The block carries the crank and gearmotor that lift a drive unit's wheels. Datum: the crank's axis and the block's front face.
- Crank bearing: 37 × 13 mm, entering from the front and standing 1 mm proud.
- Gearhead behind: spigot 30 × 3; four M5 threads at x -44 and 14, y ±29, rear face 16 mm back.
- Plate below at y -41: two M8 at x ±25. Plate above, with 1 mm shims, at y 48: two M8 at x ±30. All are 8 mm behind the front face.
- Two switches on the front, each on two M2: (-36.2, 0) and (-36.2, 9.5); (36.2, 0) and (36.2, -9.5).
- The crank sweeps a radius of 27.6, from 2 mm ahead of the face.
- Wheels swing below, beyond 90.8 mm from an axis that lies 64 mm ahead of the face; their tops rise from y -43 at the inner edge, which is rounded to 4 mm, to y -41 at the outer edge. Keep 5 mm clear.
- Load: 1,060 N down, 23 mm ahead of the face; 10 N m.
- 600 a year.

The neighbours meet four different faces here, so I mill the block from 16 mm 6061-T6 plate. It is light, and its threads are long enough: each M8 is tapped 21 mm deep into the edges.

The bearing's seat and the gearhead's spigot must share one axis, or the motor shaft is forced sideways. They are one stepped bore, made in one set-up: 36.98 mm for 12 mm from the front, then 30 mm right through. The step backs the outer ring.

The gearhead screws go in from the front. Two of their heads would clear the crank's sweep by less than 0.4 mm, so all are sunk 5.5 mm.

The block is 104 mm wide to hold the switches and the far gearhead screws. At that width its lower corners would reach over the swinging wheels, so the foot narrows to 64 mm and the corners rise by 6 mm. That leaves 5.9 mm to the wheels' rounded inner edges. The height is 88 mm, and the shims take up the scatter between the two plates.

The model, in build123d:

```python
"""Lift block."""

import math
from build123d import *

PITCH = {2: 0.4, 4: 0.7, 5: 0.8, 6: 1, 8: 1.25}  # ISO metric coarse
CLEAR = {4: 4.5, 5: 5.5, 6: 6.6, 8: 9}  # ISO 273 medium
LEAD = 0.5
PRESS = 0.02
FLOOR_TOP = 159
CAP_T = 4
CAP_TOP = 252
CAP_UNDER = CAP_TOP - CAP_T
BLOCK_W, BLOCK_T, BLOCK_Y, BLOCK_SCREW_X, BLOCK_TAP = 104, 16, 64, 30, 21
FOOT_SCREW_X, BLOCK_FOOT, BLOCK_RELIEF = 25, 64, 6  # its lower screws and its foot keep inside the treads' swing, and its lower corners rise over it
BLOCK_SHIM = (8, 14, 1)  # DIN 988, chosen at assembly to suit the folded pieces
CRANK_Z = 200
CRANK_BEARING = (20, 25, 37, 13)
CRANK_SEAT = 12
LIFT_BOLT = 29
LIFT_OFFSET = 15
LIFT_BOSS = (30, 3)
COUNTERBORE = (10, 5.5)
SWITCH_X, SWITCH_HOLES, SWITCH_TAP = 36.2, 9.5, 6.5


def pairs(x, y):
    return [(sx * x, sy * y) for sx in (1, -1) for sy in (1, -1)]


def near(sketch, *points):
    """The corners of a sketch at these points."""
    return [min(sketch.vertices(), key=lambda v: math.dist((v.X, v.Y), p)) for p in points]


def half_section(points):
    """A face of (radius, z) points to revolve; a third number rounds that corner."""
    with BuildSketch() as section:
        Polygon(*[p[:2] for p in points], align=None)
        for p in points:
            if len(p) > 2:
                fillet(near(section, p[:2]), p[2])
    return Plane.XZ * section.sketch


def tapped(d, depth):
    """A blind tapped hole down from z = 0: the thread, and the tap drill three pitches deeper."""
    core, floor = (d - PITCH[d]) / 2, -depth - 3 * PITCH[d]
    with BuildPart() as hole:
        revolve(half_section([(0, 0), (d / 2, 0), (d / 2, -depth), (core, -depth), (core, floor), (0, floor - core * math.tan(math.radians(20)))]), Axis.Z)
    return hole.part


def facing(origin, way):
    """A place whose z points that way."""
    return Location(Plane(origin, z_dir=way))


BLOCK_SCREWS, FOOT_SCREWS = ([(side * x, BLOCK_Y + BLOCK_T / 2) for side in (1, -1)] for x in (BLOCK_SCREW_X, FOOT_SCREW_X))
BLOCK_LOW, BLOCK_HIGH = FLOOR_TOP - CRANK_Z, CAP_UNDER - BLOCK_SHIM[2] - CRANK_Z
BLOCK_SIDE = [(BLOCK_FOOT / 2, BLOCK_LOW), (BLOCK_W / 2, BLOCK_LOW + BLOCK_RELIEF), (BLOCK_W / 2, BLOCK_HIGH)]
BLOCK_OUTLINE = [*BLOCK_SIDE, *[(-x, y) for x, y in BLOCK_SIDE[::-1]]]
BLOCK_TAPS = [(x, y) for screws, y in ((FOOT_SCREWS, BLOCK_LOW), (BLOCK_SCREWS, BLOCK_HIGH)) for x, _ in screws]
LIFT_BOLTS = [(x - LIFT_OFFSET, y) for x, y in pairs(LIFT_BOLT, LIFT_BOLT)]
SWITCH_SCREWS = [(side * SWITCH_X, side * y) for side in (-1, 1) for y in (0, -SWITCH_HOLES)]

with BuildPart() as block:
    with BuildSketch():
        Polygon(*BLOCK_OUTLINE, align=None)
    extrude(amount=-BLOCK_T)
    CounterBoreHole(LIFT_BOSS[0] / 2, (CRANK_BEARING[2] - PRESS) / 2, CRANK_SEAT)
    chamfer(block.edges().filter_by(GeomType.CIRCLE).group_by(Axis.Z)[-1], LEAD)
    with Locations(*LIFT_BOLTS):
        CounterBoreHole(CLEAR[5] / 2, COUNTERBORE[0] / 2, COUNTERBORE[1])
    with Locations(*SWITCH_SCREWS):
        add(tapped(2, SWITCH_TAP), mode=Mode.SUBTRACT)
    with Locations(*[facing((x, y, -BLOCK_T / 2), (0, y, 0)) for x, y in BLOCK_TAPS]):
        add(tapped(8, BLOCK_TAP), mode=Mode.SUBTRACT)

result = block.part
```
